The 5.8 GHz video antenna of a racing quadcopter stands on a coaxial stem 2.5 mm in diameter and needs a cover against knocks, grass and sun. This is the cover's lower half. The antenna's three bent wires fit within a 27 mm circle and begin 12 mm above the cover's lower end. An upper half with a 32 mm bore closes the top and is bonded on. The cover must stay centred on the stem, and it has to let radio waves through. 5,000 are needed a year.

Radio waves must pass and the cover lives in the sun, so the material is ASA, which weathers better than ABS. It is injection moulded, parted at the seam and gated at the rim, with a core that forms the inside and the bore.

A slim neck, 6.8 mm across at the bottom, holds the stem over several millimetres and keeps the shell square to it. The bore is 2.7 mm, leaving 0.1 mm all round for adhesive, and opens slightly toward the top so that the core draws out.

Above the neck the shell flares to 34.8 mm across. Its floor lies below the 12 mm level where the wires begin.

At the seam, 12.3 mm up, a lip 1.2 mm high stands inside the rim. It enters the upper half's 32 mm bore with 0.1 mm or a little more at each side, so it centres the joint and gives the bond a second face.

The model, in CadQuery:

```python
"""Antenna dish. The lower shell, from the neck up to the seam."""

import cadquery as cq

STEM_D = 2.5
SHELL_R = 17.4
SHELL_SEAM = 12.3
SHELL_WALL = 1.4
SHELL_LIP = 1.2


def section(corners):
    """The half section (radius, z) of a round piece, ready to revolve about z."""
    points = [c[:2] for c in corners]
    sketch = cq.Sketch().polygon(points + points[:1])
    for x, y, radius in (c for c in corners if len(c) > 2):
        sketch = sketch.vertices(cq.selectors.NearestToPointSelector((x, y, 0))).fillet(radius).reset()
    return sketch


r, lip, bore = SHELL_R, SHELL_R - SHELL_WALL, STEM_D / 2 + 0.1
profile = section([(bore, 0), (3.4, 0), (3.7, 7.6, 3), (r - 0.1, 9.4, 1.6), (r, SHELL_SEAM), (lip - 0.1, SHELL_SEAM), (lip - 0.15, SHELL_SEAM + SHELL_LIP),
                   (lip - 1.05, SHELL_SEAM + SHELL_LIP), (lip - 1.15, 10.6, 0.5), (2.2, 8.9, 2), (bore + 0.05, 4)])

result = cq.Workplane("XZ").placeSketch(profile).revolve(360, (0, 0, 0), (0, 1, 0))
```
